We need the container for a laboratory autosampler. It holds 1.5 mL of sample in water, methanol, ethanol or acetonitrile, adds nothing to it, and lets the user read 0.5, 1.0 and 1.5 mL. It may be autoclaved at 121 °C, but only open, without its cap.

All heights are measured down from the rim:
- Tray floor: 32 ±0.5 mm. The tray hole is 12.0 mm across at its smallest.
- Crimp cap: 10.9 to 11.2 mm inside. Its 1 mm septum seals on the rim, and its skirt folds under a flange that meets the neck at 3.6 ±0.1 mm.
- Crimper jaws: a neck of 8.6 mm or less, over 3 mm of length below the flange.
- Loose insert: 6 mm across, 31 mm long. It stands on the inside floor, below the rim.

The crimp clamps rim and flange with 150 N. Once capped, the vial is warmed only until the pressure inside is 1 bar over that outside. We use 20 million a year.

Solvents, a visible level and the autoclave point to clear borosilicate glass. It is flame-formed from drawn tube, 11.6 mm across with a 0.9 mm wall, so the body has no seam and an even section for the marks. These are fired enamel lines, which leave the wall uncut.

The 9.8 mm inside puts the 1.5 mL mark 20.8 mm up, below the 45° shoulder. The neck is 8.5 mm across and straight for 3.6 mm. Its 6.2 mm bore passes the insert and lets the forming mandrel pull out.

The flange is 10.8 mm across, 0.1 mm under the smallest cap. Its underside slopes at 15°, so the skirt folds through 75° only. The rim keeps a flat ring 1.2 mm wide for the septum.

The floor is 0.8 mm thick at the centre, where 1 bar gives about 4.5 MPa. The vial is 32.3 ±0.2 mm high, which the tray just takes. With a nominal height of 32 mm, any vial under 31.95 mm would leave the insert proud of the rim, by 0.45 mm in the shortest that the tray allows, 31.5 mm, and sorting alone could reject nearly half the output. At 32.3 mm the depth inside is 31.35 mm, and in the shortest vial 31.15 mm, so the insert stands at least 0.15 mm below the rim. A thick floor takes from that, so any vial less than 31.1 mm deep inside must be sorted out.

The model, in OpenSCAD:

```openscad
// Vial. Heights run up from the foot, at z = 0; the rim is at z = HEIGHT.

$fn = 96;

BODY_D = 11.6;
HEIGHT = 32.3;  // 32.1 to 32.5: keeps a 31 mm insert below the rim and fits the tray
WALL = 0.9;  // as the tube is drawn
HEEL_R = 1;
FLOOR = 0.95;  // height of the flat inside floor
FLOOR_R = 0.9;  // inside corner of the floor
DISH_DEPTH = 0.15;  // hollow that leaves a standing ring
DISH_D = 8.6;
SHOULDER_Z = 22.8;  // where its slope meets the wall
SHOULDER_ANGLE = 45;
SHOULDER_R = 2.2;
NECK_ROOT_R = 1;
FLANGE_D = 10.8;
FLANGE_H = 3.6;
NECK_D = 8.5;  // 8.6 at most, for the crimper's jaws
BORE_D = 6.2;  // passes a 6 mm micro insert
MOUTH_R = 0.5;  // lead-in for needle and insert
UNDERSIDE_ANGLE = 15;  // the cap's skirt is folded against this slope
FLANGE_EDGE_R = 0.6;
UNDER_FLANGE_R = 0.4;
MARK_ML = [0.5, 1.0, 1.5];
MARK_AZIMUTH = 30;
MARK_ARC = 30;
MARK_WIDTH = 0.3;
ENAMEL = 0.02;  // thickness of the print
INSIDE_D = BODY_D - 2 * WALL;
SHOULDER_SLOPE = tan(SHOULDER_ANGLE);
NECK_Z = SHOULDER_Z + (BODY_D - NECK_D) / 2 * SHOULDER_SLOPE;
FLANGE_Z = HEIGHT - FLANGE_H;
FLANGE_EDGE_Z = FLANGE_Z + (FLANGE_D - NECK_D) / 2 * tan(UNDERSIDE_ANGLE);
INNER_SHOULDER_Z = SHOULDER_Z - WALL * tan(45 - SHOULDER_ANGLE / 2);
BORE_Z = INNER_SHOULDER_Z + (INSIDE_D - BORE_D) / 2 * SHOULDER_SLOPE;
MARK_Z = [for (ml = MARK_ML) FLOOR + 1000 * ml / (PI * pow(INSIDE_D, 2) / 4)];

// Corners of the section: radius, height, rounding
OUTSIDE = [
    [DISH_D / 2, 0, 0],
    [BODY_D / 2, 0, HEEL_R],
    [BODY_D / 2, SHOULDER_Z, SHOULDER_R],
    [NECK_D / 2, NECK_Z, NECK_ROOT_R],
    [NECK_D / 2, FLANGE_Z, UNDER_FLANGE_R],
    [FLANGE_D / 2, FLANGE_EDGE_Z, FLANGE_EDGE_R],
    [FLANGE_D / 2, HEIGHT, FLANGE_EDGE_R],
];
INSIDE = [
    [0, FLOOR, 0],
    [INSIDE_D / 2, FLOOR, FLOOR_R],
    [INSIDE_D / 2, INNER_SHOULDER_Z, SHOULDER_R - WALL],
    [BORE_D / 2, BORE_Z, NECK_ROOT_R + WALL],
    [BORE_D / 2, HEIGHT, MOUTH_R],
];

ARC_STEP = 7.5;  // degrees per segment of a rounding
DISH_STEPS = 8;

function xy(p) = [p[0], p[1]];
function unit(v) = v / norm(v);

// Arc of radius r that rounds corner p between its neighbours a and b
function rounded(a, p, b, r) =
    let (
        u = unit(a - p),
        v = unit(b - p),
        half = acos(u * v) / 2,
        centre = p + unit(u + v) * r / sin(half),
        start = p + u * r / tan(half) - centre,
        from = atan2(start[1], start[0]),
        sweep = (180 - 2 * half) * sign(cross(-u, v)),
        steps = ceil(abs(sweep) / ARC_STEP)
    )
    [for (i = [0 : steps])
        let (t = from + sweep * i / steps)
        centre + r * [cos(t), sin(t)]];

module section() {
    corners = concat(OUTSIDE, [for (i = [len(INSIDE) - 1 : -1 : 0]) INSIDE[i]]);
    wall = [
        for (i = [0 : len(corners) - 1])
            let (c = corners[i])
            for (p = c[2] == 0
                    ? [xy(c)]
                    : rounded(xy(corners[i - 1]), xy(c), xy(corners[i + 1]), c[2]))
                p
    ];
    dish_r = (pow(DISH_D / 2, 2) + pow(DISH_DEPTH, 2)) / (2 * DISH_DEPTH);
    dish = [
        for (i = [0 : DISH_STEPS - 1])
            let (x = DISH_D / 2 * i / DISH_STEPS)
            [x, DISH_DEPTH - dish_r + sqrt(pow(dish_r, 2) - pow(x, 2))]
    ];
    polygon(concat(wall, dish));
}

module vial() {
    // Wall, shoulder, neck and flange
    rotate_extrude() section();

    // Filling marks, standing on the glass
    for (z = MARK_Z)
        rotate([0, 0, MARK_AZIMUTH - MARK_ARC / 2])
            rotate_extrude(angle = MARK_ARC)
                translate([BODY_D / 2, z])
                    square([2 * ENAMEL, MARK_WIDTH], center = true);
}

vial();
```
